Please design the cap that closes the outside of a pool robot's wheel. Depths are measured inward from the tyre's outer face, on the wheel's axis.

- The soft tyre leaves a round opening of 152 mm, down to 4.5 mm deep.
- Behind it, the acetal rim's bore is about 156 mm. A bead narrows it to 154.8 mm between 11.5 and 13.2 mm deep, with a square back.
- Six ribs in the rim offer a seat at 16.5 mm.
- The head of the wheel's screw stands up to 7.9 mm deep, in the middle.

Nothing may stand out beyond the tyre. The cap turns with the wheel at 20 rpm, under water and in full sun, and carries no load but knocks. The owner takes it off to reach the screw, so it needs no fastener of its own. We need 80,000 a year.

Sun and pool water on a visible face point to ASA, which keeps its colour without paint. At 80,000 a year it is injection moulded, parted on the crest of its snap bead.

The crown is a shallow dome, 2.2 mm thick, with its top 1.2 mm inside the tyre's face. Its underside clears the screw head by 4.5 mm. A raised tongue on the dome comes level with the tyre, not beyond it.

A skirt 2 mm thick runs down to the rim's ribs. Its bead measures 155.8 mm and has to pass 154.8, so it snaps over by 0.5 mm a side. The lead-in slopes at 24 degrees and the back at 45. On the way in, the bead's crest slides along the rim's mouth, which narrows at only 6 degrees: with a friction of 0.2, it takes about five times as much force to come out as to go in. A square back would lock behind the rim's, and the crown could crack before it let go.

The cap has to be levered out, and its edge gives no hold for that: the gap is only 0.2 mm, and the skirt behind it is smooth. So the crown has a slot right through it, 8 mm wide and reaching from 60 to 70 mm from the axis, on the plain side, opposite the tongue's narrow end. A flat screwdriver goes in under the crown, toward the axis, and levers against the tyre. The slot's corners are rounded by 1 mm against cracks, and it needs no slide in the mould. On its way the bead also stretches the tyre's soft lip, by 1.9 mm a side.

The visible edge is 151.6 mm across, which leaves 0.2 mm all round to the tyre.

The part in build123d (millimetres):

```python
"""Wheel cover. z runs outward along the wheel's axis, from the robot's middle plane; the tyre's outer face is at HALF_WIDTH, so a depth in the brief is HALF_WIDTH - z."""

from build123d import *

HALF_WIDTH = 222.5
WEB_X = 194
RIM_X = 218
RIM_BORE_R = 78
COVER_R = 76
COVER_SEAT = 206
BEAD_X = 209


def cut(*solids):
    add([s for item in solids for s in (item if isinstance(item, list) else [item])], mode=Mode.SUBTRACT)


def sketch(points):
    return Face(Wire.make_polygon(points))


def section(profile):
    """A half section (radius, z), to be revolved about z."""
    return sketch([(r, 0, z) for r, z in profile])


def pin(d, z0, z1, x=0, y=0):
    return Solid.make_cylinder(d / 2, abs(z1 - z0), Plane((x, y, min(z0, z1))))


def dome(top, r=90):
    """The wheel cover's crown, down to the wheel's web."""
    arc = Edge.make_three_point_arc((0, 0, top), (r / 2, 0, top - 1.5), (r, 0, top - 6))
    return Solid.revolve(Face(Wire([arc, *Wire.make_polygon([(r, 0, top - 6), (r, 0, WEB_X), (0, 0, WEB_X), (0, 0, top)], close=False).edges()])), 360, Axis.Z)


skirt, top = RIM_BORE_R - 0.7, HALF_WIDTH - 1.2
with BuildPart() as cover:
    add(dome(top) & pin(142, COVER_SEAT, HALF_WIDTH))
    with BuildSketch(Plane.XY.offset(RIM_X - 2)) as tongue:
        with BuildLine():
            Polyline((-8, 30), (4, 31), (69, 19))
            ThreePointArc((69, 19), (71.5, 0), (69, -19))
            Polyline((69, -19), (4, -31), (-8, -30))
            ThreePointArc((-8, -30), (-27, 0), (-8, 30))
        make_face()
    add(extrude(tongue.sketch, 8, mode=Mode.PRIVATE) & dome(HALF_WIDTH))
    cut(dome(top - 2.2))
    revolve(section([(70, RIM_X - 2.4), (skirt - 2.2, RIM_X - 2.4), (skirt - 2, COVER_SEAT), (skirt - 0.3, COVER_SEAT), (skirt + 0.6, BEAD_X - 1), (skirt + 0.6, BEAD_X - 0.4),  # the bead's back slopes at 45 degrees, so that it can be levered out
                     (skirt, BEAD_X + 0.2), (skirt - 0.15, RIM_X - 0.2), (COVER_R - 0.2, RIM_X - 0.2), (COVER_R - 0.8, RIM_X + 1), (72.5, RIM_X + 1), (70, RIM_X - 0.8)]), Axis.Z)
    slot = sketch([(-70, -4), (-60, -4), (-60, 4), (-70, 4)])
    cut(Solid.extrude(slot.fillet_2d(1, slot.vertices()), (0, 0, HALF_WIDTH)))  # for the screwdriver that levers the cover out

result = cover.part
```
